800,000 screws a year are needed to work the wire clamps of an electricity meter, four in each.

The screw turns on the front face of a fixed copper strip (z=0, forward positive, mm) and moves a steel clamp that has an M5 thread through 3 mm of metal. The clamp's threaded part lies between z=1 and 4.1 when open and between z=7.25 and 10.35 when closed. The screw itself must not travel.

In front, the plastic cover has a bore of 8 that steps down to 6.7 at z=16.7. Loosening has to push the screw against that step, so that the clamp is driven open; the screw must not come out.

Electricians use a size 2 cross driver or a 5.5×1 blade, at 2 N m. The clamping force is then about 2.5 kN. The head is live at 230 V and should lie no further forward than z=18.

The quantity and the plain round form suit cold heading and thread rolling. The steel is 23MnB4, hardened to class 10.9 and zinc plated. Compression of 2500 / 14.2 = 176 MPa and torsion of 16 × 2000 / (π × 4.02³) = 157 MPa combine to at most 324 MPa, about a third of its yield strength.

The shank is 13 long, which keeps the head 2.65 clear of the closed clamp. Its last millimetre is a flat point 4 across, without thread, so the pressure on the copper cannot spread the thread.

The head is 7.6 across: it turns freely in the 8 bore but cannot pass the 6.7 step. Its rim ends at z = 16.2, so it moves only a fraction of a millimetre before the step stops it. The domed top reaches 17.2.

A cross 3 deep takes the size 2 driver, and a slot 1.2 wide takes the blade.

The model, in CadQuery:

```python
"""Terminal screw. Its flat, round point turns on the copper strip.

Here z=0 is the underside of the head, 13 in front of the strip's face; forward is positive.
"""

import math

import cadquery as cq

THREAD = 5
SCREW_L = 13
POINT_D = 4
POINT_L = 1
HEAD_D, HEAD_RIM, HEAD_H = 7.6, 3.2, 4.2
CROSS_L, CROSS_W, CROSS_DEPTH = 4.8, 1.1, 3  # for a size 2 driver; straight walls
SLOT_W = 1.2
SLOT_DEPTH = 1.8


def cross_recess():
    """Corners of the screw's cross recess."""
    a, b = CROSS_L / 2, CROSS_W / 2
    quarter = [(a, -b), (a, b), (2 * b, b), (b, 2 * b)]
    return [p for c, s in ((1, 0), (0, 1), (-1, 0), (0, -1)) for p in [(x * c - y * s, x * s + y * c) for x, y in quarter]]


# The domed top is a sphere centred on the screw's axis
dome_h = HEAD_H - HEAD_RIM
dome_r = ((HEAD_D / 2) ** 2 + dome_h**2) / (2 * dome_h)
dome_mid = (HEAD_D / 4, HEAD_H - dome_r + math.sqrt(dome_r**2 - (HEAD_D / 4) ** 2))

screw = (
    cq.Workplane("XZ")
    .polyline([(0, HEAD_H), (0, -SCREW_L), (POINT_D / 2, -SCREW_L), (POINT_D / 2, POINT_L - SCREW_L), (THREAD / 2, POINT_L - SCREW_L),
               (THREAD / 2, 0), (HEAD_D / 2, 0), (HEAD_D / 2, HEAD_RIM)])
    .threePointArc(dome_mid, (0, HEAD_H))
    .close()
    .revolve(360, (0, 0, 0), (0, 1, 0))
)

cross = cq.Workplane("XY", origin=(0, 0, HEAD_H)).polyline(cross_recess()).close().extrude(-CROSS_DEPTH)
slot = cq.Workplane("XY", origin=(0, 0, HEAD_H - SLOT_DEPTH)).box(HEAD_D + 1, SLOT_W, SLOT_DEPTH, centered=(True, True, False))

result = screw.cut(cross).cut(slot)
```
